A hand lever lowers part of a lapping machine, and this piece joins its arm to a rocking fork. Take the arm's pivot as datum: a vertical 8 mm pin, with 32.2 mm between its head and its clip, centred on the height of the arm. The arm is 16 mm square, runs off to the left, ends 10 mm to the right of the pin, and must swing 6° in plan without tilting. The fork is a steel bar on edge whose flat left face lies 21 mm to the right of the pin and spans 28 to 52 mm above it; the joint there is permanent. The hand presses up or down with up to 50 N, 248 mm left of the pin. It works inside a cabinet with occasional drips. Quantity: 120 a year.

The fork sits higher than the arm, so the clevis is a jaw with an upright. I mill it from S235, which welds readily to the fork. The two are zinc plated together after welding, since zinc on the joint would give off fumes and make the weld porous.

The jaw is 16.2 mm high, 0.2 mm over the arm, so the arm swings but hardly tilts. It is 12 mm deep beyond the pin. Swung 6°, the arm's corner reaches 10.8 mm and stays clear.

Each cheek is 7.9 mm thick and 25 mm wide, and the block is 32 mm high to suit the pin. Under 50 N the arm levers on the jaw's mouth, 14 mm left of the pin, with 50 × 258/24 = 540 N. That bends the cheek at its root, 26 mm away, with 54 MPa.

The upright is 12 mm thick and rises 52 mm, level with the fork's top edge, so the whole height of the bar can be welded. The pin's hole is reamed through both cheeks together.

The model, in OpenSCAD:

```openscad
// Lever clevis.

$fn = 96;

END_PLAY = 0.2;
FORK_H = 24;
PIVOT_Z = 344;
ARM = 16;
CLEVIS_W = 25;
CLEVIS_PIN_D = 8;
CLEVIS_REACH = 21;
CLEVIS_NOSE = 14;
CLEVIS_STEP = 9;
CLEVIS_THROAT = 12;
CLEVIS_GAP = ARM + END_PLAY;
LEVER_Z = 304;

top = PIVOT_Z + FORK_H / 2 - LEVER_Z;
eps = 0.01;

module outline() {
    polygon([
        [-CLEVIS_NOSE, -ARM],
        [CLEVIS_REACH, -ARM],
        [CLEVIS_REACH, top],
        [CLEVIS_STEP, top],
        [CLEVIS_STEP, ARM],
        [-CLEVIS_NOSE, ARM]
    ]);
}

module clevis() {
    difference() {
        rotate([90, 0, 0])
            linear_extrude(height = CLEVIS_W, center = true)
                outline();

        // throat
        translate([-CLEVIS_NOSE - eps, -CLEVIS_W / 2 - eps, -CLEVIS_GAP / 2])
            cube([CLEVIS_THROAT + CLEVIS_NOSE + eps, CLEVIS_W + 2 * eps, CLEVIS_GAP]);

        // pin hole
        cylinder(d = CLEVIS_PIN_D, h = 2 * ARM + 2 * eps, center = true);
    }
}

clevis();
```
